The feed gearbox has an overload clutch, and this is the disc that its output pinion carries. Measure from the pinion's toothed end face, which is 44 mm across. From there a hub of 33.96 mm diameter runs on for 15 mm. A key 5 mm wide stands 2 mm proud of it, from 1.5 to 13.5 mm. The disc turns with this hub and rests against the toothed face. On its other side rubs a bronze ring, 66 mm outside, 34.3 mm inside and 1.5 mm thick, which needs the hub's last millimetre to centre it. Springs press the stack together with 3.8 kN. At a friction of 0.1 the disc passes on 9.5 N m, and it slips against the ring when a slide jams. Beside it, on an axis 80 mm away, turns a clutch of 82 mm diameter. Everything runs in oil mist. 150 a year.

This disc gives the bronze ring a flat steel face to slip on, and takes the friction torque to the pinion's hub.

It is 14 mm thick, which leaves the hub's last millimetre free for the ring. The thickness also keeps it flat: the springs' force arrives over a 66 mm ring, but the pinion's teeth support the disc only up to 44 mm. At 68 mm diameter it reaches 1 mm past the ring all round, and stays 5 mm clear of the neighbouring clutch.

The key carries 9.5 N m / 17 mm = 560 N, so a 5 mm keyway is ample. The ring presses with only 3.8 kN / 2,500 mm2 = 1.5 N/mm2, and C45 needs no hardening for that.

The disc is turned and its keyway broached. Both faces are then ground, since an uneven face would rub on a few spots and make the slipping torque wander.

The part in build123d (millimetres):

```python
"""Slip hub."""

from build123d import *

SLIP_WIDTH = 14
SLIP_D = 68
KEY = {20: (6, 6, 3.5, 2.8), 24: (8, 7, 4, 3.3), 35: (10, 8, 5, 3.3), 38: (10, 8, 5, 3.3),  # DIN 6885: width, height, depth in shaft and hub
       34: (5, 5, 3, 2.3), 52: (6, 6, 3.5, 2.8), 110: (10, 8, 5, 3.3)}  # smaller keys in hollow sleeves
ADD = Mode.ADD
CUT = Mode.SUBTRACT
UP = (Align.CENTER, Align.CENTER, Align.MIN)
DATUM = Location()


def raised(sketch, span, mode=ADD, place=DATUM):
    plane = Plane(place).offset(min(span))
    extrude(plane * sketch, abs(span[1] - span[0]), dir=plane.z_dir, mode=mode)


def rounds(d, span, places=((0, 0, 0),), mode=ADD):
    """Cylinders along each place's z."""
    with Locations(*places), Locations((0, 0, min(span))):
        Cylinder(d / 2, abs(span[1] - span[0]), align=UP, mode=mode)


def keyed_bore(d, span, tight=0):
    width, _, _, depth = KEY[d]
    with BuildSketch() as hole:
        Circle((d - tight) / 2)
        Rectangle(d / 2 + depth, width, align=(Align.MIN, Align.CENTER))
    raised(hole.sketch, span, CUT)


bore = 34

with BuildPart() as disc:
    rounds(SLIP_D, (0, SLIP_WIDTH))
    keyed_bore(bore, (0, SLIP_WIDTH))

result = disc.part
```
